This part carries the servo motor that turns a robot's tool through a toothed belt. The motor stands shaft-down and must move at least 3 mm each way along x to tension the belt.

All sizes are from the motor's axis, in mm. The arm has four posts with M6 threads at x ±25, y ±68. The belt runs 17.5 below the posts' tops. The motor has an 80 square flange, a 70 pilot 3 high, four 6.6 holes on a 90 circle at 45°, and 35 of shaft. Its M6 screws reach 8 beyond the flange. Sheet-metal cable trays lie on this part outside y ±42, under the post screws.

Neighbours leave x −58 to +75 and y ±83 free. The belt pulls with up to 200 N. Yearly number: 400.

The motor needs a true pilot bore, threads and a sliding fit on the posts. That makes a flat plate, milled from 6061-T6.

It is 90 × 154 mm, which holds the 80 mm flange and reaches the posts. Moved 4 mm either way, it stays clear of its neighbours. It is 10 mm thick, so the motor's screws get 8 mm of thread. The belt then runs 27.5 mm below the motor's face, within the 35 mm shaft.

The 70 mm H7 bore centres the motor. Four slots, 6.6 mm wide, give 4 mm of travel each way. Friction holds the setting: four screws at 5 kN with a coefficient of 0.15 grip with 3 kN, against the belt's 200 N.

CAD program (FreeCAD, mm):

```python
"""J4 motor plate."""

import math
import FreeCAD as App
import Part
from FreeCAD import Vector


def polar(r, degrees, about=(0, 0)):
    return about[0] + r * math.cos(math.radians(degrees)), about[1] + r * math.sin(math.radians(degrees))


def circle_of(count, d, start=0, about=(0, 0)):
    return [polar(d / 2, start + 360 * k / count, about) for k in range(count)]


def both_sides(points):
    return [(x, side * y) for x, y in points for side in (1, -1)]


SMALL_MOTOR = dict(pilot=70, pcd=90, screw=6)      # 80 mm servo flange
MOTOR_PLATE = dict(l=90, t=10, slot=4, j4_y=68, pitch=50)


def rounded(length, width, height, r):
    """A block below z = 0, centred on the origin, with rounded upright edges."""
    block = Part.makeBox(length, width, height, Vector(-length / 2, -width / 2, -height))
    upright = [e for e in block.Edges if abs(e.BoundBox.ZLength - height) < 1e-3]
    return block.makeFillet(r, upright)


DOWN = Vector(0, 0, -1)
CLEAR = {6: 6.6}
LEAD_IN = 0.5


def slot(x, y, half, d, depth):
    """A slot along x, cut down from z = 0; half is from its middle to an end's centre."""
    r = d / 2
    a, b = Vector(x - half, y - r, 0), Vector(x + half, y - r, 0)
    c, e = Vector(x + half, y + r, 0), Vector(x - half, y + r, 0)
    wire = Part.Wire([
        Part.LineSegment(a, b).toShape(),
        Part.Arc(b, Vector(x + half + r, y, 0), c).toShape(),
        Part.LineSegment(c, e).toShape(),
        Part.Arc(e, Vector(x - half - r, y, 0), a).toShape(),
    ])
    return Part.Face(wire).extrude(DOWN * depth)


def plate_screws(motor, y):
    return both_sides([(motor[0] + k * MOTOR_PLATE["pitch"] / 2, y) for k in (-1, 1)])


def motor_plate_plan(y):
    return rounded(MOTOR_PLATE["l"], 2 * y + 18, MOTOR_PLATE["t"], 8)


y = MOTOR_PLATE["j4_y"]
t = MOTOR_PLATE["t"]

plate = motor_plate_plan(y)

pilot = SMALL_MOTOR["pilot"] / 2
plate = plate.cut(Part.makeCylinder(pilot, t, Vector(0, 0, 0), DOWN))
plate = plate.cut(Part.makeCone(pilot + LEAD_IN, pilot, LEAD_IN, Vector(0, 0, 0), DOWN))

for px, py in circle_of(4, SMALL_MOTOR["pcd"], 45):
    plate = plate.cut(Part.makeCylinder(SMALL_MOTOR["screw"] / 2, t, Vector(px, py, 0), DOWN))

for px, py in plate_screws((0, 0), y):
    plate = plate.cut(slot(px, py, MOTOR_PLATE["slot"], CLEAR[6], t))

result = plate.removeSplitter()
Part.show(result)
```
